Design the ring that joins the glass guard of a small oil lamp to the sheet bonnet above it. It also lets in the flame's air. Heights are from its underside.

- Five 4 mm posts, equally spaced on a 23.4 mm radius, press their shoulders on the underside. Their 3.2 mm spigots are fixed here for good.
- The bonnet stands in the ring: 50.9 mm outside at its foot, 0.5 mm thick, with five 1.8 mm holes 3 mm above its foot, in line with the posts.
- A gauze holder comes up from below. Its 33.8 mm spigot passes through the middle, and its 38.5 mm ledge presses on the underside.
- At least 80 mm² of air must pass up between that ledge and the bonnet.
- Loads: 20 N of hanging pull and 3 N m of twist.
- Outside diameter up to 58 mm, polished.

The ring is a floor with a rim. The floor carries the posts and the air holes, and the rim takes the bonnet.

The rim is 53 mm outside and 51 mm inside, so the bonnet fits with 0.05 mm all round. Five 1.8 mm holes, 7.5 mm up, meet the bonnet's for rivets. The rim is 1 mm thick there; above 9 mm a bevel thins it to 0.5 mm.

The floor is 4.5 mm thick with a 34 mm opening. Each post hole is 3.3 mm, counterbored to 4 mm and 1.6 mm deep. The riveted head can then stay below the bonnet's foot, which passes over it.

Three 3 mm holes between each pair of posts give 15 x 7.07 = 106 mm². On a 22.5 mm radius they clear both ledge and bonnet.

It is turned from thick C360 brass tube and drilled. The 20 N pull puts 4 N on each of the five rivets, and the 3 N m twist puts 3000 / 25.45 / 5 = 24 N on each. With 1.6 mm rivets that is 24 / (1.6 x 0.5) = 30 MPa on the holes in the bonnet's sheet, which is slight for brass.

The part in CadQuery (millimetres):

```python
"""Middle ring."""

from math import cos, radians, sin
import cadquery as cq

EDGE = 0.3  # break on turned edges
PILLARS = 5
PILLAR_AT, PILLAR_TURN = 23.4, -115
TENON_HOLE = 3.3
HEAD_D, HEAD_H, HEAD_SUNK = 4, 1.2, 0.4  # the head is upset in a counterbore, which guides the punch, and ends below the bonnet's seat
MIDDLE_D, MIDDLE_H, BEVEL_D, BEVEL_H = 53, 12, 52, 3
MIDDLE_BORE, THROAT_D, FLOOR_T = 51, 34, 4.5  # the bonnet's foot fills the bore, close under the rivets
INLET_D, INLET_AT, INLETS_A_BAY = 3, 22.5, 3  # 106 mm2 of air inlets
RIVET_HOLE = 1.8
RING_RIVET_Z = 3
RING_GRIP = 1.7
PILLAR_TURNS = [PILLAR_TURN + 360 / PILLARS * k for k in range(PILLARS)]
INLET_TURNS = [a + 360 / PILLARS / (INLETS_A_BAY + 1) * (k + 1) for a in PILLAR_TURNS for k in range(INLETS_A_BAY)]


def polar(r, turn):
    return r * cos(radians(turn)), r * sin(radians(turn))


def half_section(*places):
    """A half section through these (diameter, height)."""
    return cq.Workplane("XZ").polyline([(d / 2, z) for d, z in places]).close()


part = half_section(
    (THROAT_D + 2 * EDGE, 0), (MIDDLE_D - 2 * EDGE, 0), (MIDDLE_D, EDGE),
    (MIDDLE_D, MIDDLE_H - BEVEL_H), (BEVEL_D, MIDDLE_H),
    (MIDDLE_BORE, MIDDLE_H), (MIDDLE_BORE, FLOOR_T), (THROAT_D, FLOOR_T), (THROAT_D, EDGE),
).revolve(360, (0, 0, 0), (0, 1, 0))

part = (
    part.copyWorkplane(cq.Workplane("XY", origin=(0, 0, FLOOR_T)))
    .pushPoints([polar(PILLAR_AT, a) for a in PILLAR_TURNS])
    .cboreHole(TENON_HOLE, HEAD_D, HEAD_H + HEAD_SUNK)
    .pushPoints([polar(INLET_AT, a) for a in INLET_TURNS])
    .hole(INLET_D)
)

rivet_hole = (
    cq.Workplane("YZ", origin=(MIDDLE_D / 2, 0, FLOOR_T + RING_RIVET_Z))
    .circle(RIVET_HOLE / 2)
    .extrude(-RING_GRIP)
)
for a in PILLAR_TURNS:
    part = part.cut(rivet_hole.rotate((0, 0, 0), (0, 0, 1), a))

result = part
```
